The free tip of a padlock's shackle needs a holder that a key can turn. Datum: the holder's axis, lock underside z = 0, +x towards the shackle's other leg, 16 mm away.

The tip is 3 mm in diameter and ends at z = 38.5. Locked, it must not swing out; after a quarter turn it must leave sideways. The frame's collar, whose two halves close round the holder, has a 4.2 mm bore from z = 35.4 to 36.7 and a 5.8 mm bore above. Below it, a 5.2 mm spring pushes up at z = 34.3. It stands in a sliding cup, 5.8 mm inside, that rises round the holder; the cup's floor has a 4.2 mm hole and moves between z = 25.6 and 29.6. A cam with a 3.12 mm square hole is pressed on from z = 19.3 to 25.3. The key plug's hole is 3.3 mm square from 15.4 to 19.1, corners rounded to 4.1 mm.

Loads: 50 N sideways at the tip and 1 N·m of twist. Exposed to rain. 300,000 a year.

Holder, neck and stem are one piece, so a twist at the tip reaches the key plug through metal alone. I die-cast it in zinc, parted through its axis so that the gap opens along the pull, and chrome it. Square to the axis, the flat faces would lie along the pull and drag in the die, so each slopes back half a degree from the parting, 0.02 mm at the head's rim. The gap's floor falls by it one way, from the gap's closed end to its mouth.

The head is 5.6 mm in diameter and ends at z = 41.1, which puts 2.6 mm of the shackle's tip inside. The gap is 3.5 mm wide with its floor at 38.0, falling to 37.96 at the mouth, and flares 5 degrees a side to guide the tip in. It faces +x, where the other leg prevents the tip from leaving.

A 4 mm neck, 1.5 mm high, turns in the collar, and the shoulder under it seats the spring. The gap's walls, 1.05 mm thick at most, need testing at 50 N. Below, a 4 mm stem guides the cup. From z = 25.3 down to 15.7 it is 3.2 mm square with its corners kept to the same 4 mm, so cup and spring slide on from below.

CAD program (FreeCAD, mm):

```python
"""Socket."""

from math import radians, tan

import FreeCAD as App
import Part
from FreeCAD import Vector

SPARE = 0.3  # room beyond the end of a stroke
TIP_Z = 38.5
SHELL_Z = 4.6
SHELL_H = 8.8
STUB_Z, STUB_H, HEAD_H = SHELL_Z + SHELL_H, 1.7, 4
HEAD_Z = STUB_Z + STUB_H
SQUARE, SQUARE_DEPTH = 3.2, 3.4  # of the socket's stem, in the plug's head
SOCKET_R, SOCKET_TOP, SOCKET_GAP, SOCKET_EDGE = 2.8, 41.1, 3.5, 0.5
SOCKET_FLOOR, GAP_FLARE = TIP_Z - 0.5, 5
NECK_R, NECK_Z, NECK_H, SHOULDER_H, STEM_R = 2, 35.3, 1.5, 1, 2
CUP_Z = 28.2
STROKE = 2.6
OVERTRAVEL = 0.4
HEADROOM = OVERTRAVEL + SPARE
FOOT_H = STROKE + HEADROOM
CAM_TOP = CUP_Z - FOOT_H + OVERTRAVEL
SOCKET_Z = HEAD_Z + HEAD_H - SQUARE_DEPTH
DRAFT = 0.5  # of the flat faces across the axis
REACH = SOCKET_R + 1  # clear of the socket's wall
LAP = 0.2  # neck, stem and square run into their neighbours, past the sloped faces


def lean(height, angle):
    return height * tan(radians(angle))


def block(*points):
    """A block with this outline in x and z."""
    corners = [Vector(x, -REACH, z) for x, z in points]
    outline = Part.makePolygon(corners + corners[:1])
    return Part.Face(outline).extrude(Vector(0, 2 * REACH, 0))


def rod(r, z0, z1, edge=0):
    """A rod whose ends have draft both ways from the die's parting, x = 0."""
    ease = lean(REACH, DRAFT)
    blank = Part.makeCylinder(r, z1 - z0 + 2 * ease, Vector(0, 0, z0 - ease))
    if edge:
        top = max(blank.Faces, key=lambda face: face.CenterOfMass.z)
        blank = blank.makeFillet(edge, top.Edges)
    return blank.common(
        block((0, z0), (REACH, z0 + ease), (REACH, z1 - ease), (0, z1), (-REACH, z1 - ease), (-REACH, z0 + ease))
    )


def stem():
    """Square up to the cam's top and round above, with the square's corners kept to the round."""
    square = Part.makeBox(
        SQUARE, SQUARE, CAM_TOP - SOCKET_Z + 2 * LAP, Vector(-SQUARE / 2, -SQUARE / 2, SOCKET_Z - LAP)
    )
    square.rotate(Vector(0, 0, 0), Vector(0, 0, 1), 45)
    return square.fuse(rod(SOCKET_R, CAM_TOP, NECK_Z)).common(
        rod(STEM_R, SOCKET_Z, NECK_Z - SHOULDER_H + LAP)
    )


def socket_gap():
    throat, mouth = SOCKET_GAP / 2, SOCKET_GAP / 2 + lean(REACH, GAP_FLARE)
    # The floor falls from the closed end to the mouth
    floor = [(x, SOCKET_FLOOR - lean(throat + x, DRAFT)) for x in (-REACH, 2 * REACH)]
    z = SOCKET_FLOOR - 1
    sides = Part.makePolygon(
        [Vector(0, -throat, z), Vector(REACH, -mouth, z), Vector(REACH, mouth, z), Vector(0, throat, z)]
    )
    end = Part.Arc(Vector(0, throat, z), Vector(-throat, 0, z), Vector(0, -throat, z)).toShape()
    outline = Part.Wire(sides.Edges + [end])
    gap = Part.Face(outline).extrude(Vector(0, 0, SOCKET_TOP + 3 - SOCKET_FLOOR))
    return gap.common(block(*floor, (2 * REACH, SOCKET_TOP + 1), (-REACH, SOCKET_TOP + 1)))


# Its gap faces the shackle's other leg, +x; the key turns it to +y. Its stem runs down into the key plug, which holds it through metal alone
result = (
    rod(SOCKET_R, NECK_Z + NECK_H, SOCKET_TOP, SOCKET_EDGE)
    .fuse(rod(NECK_R, NECK_Z - LAP, NECK_Z + NECK_H + LAP))
    .fuse(rod(SOCKET_R, NECK_Z - SHOULDER_H, NECK_Z))
    .fuse(stem())
    .cut(socket_gap())
    .removeSplitter()
)
Part.show(result)
```
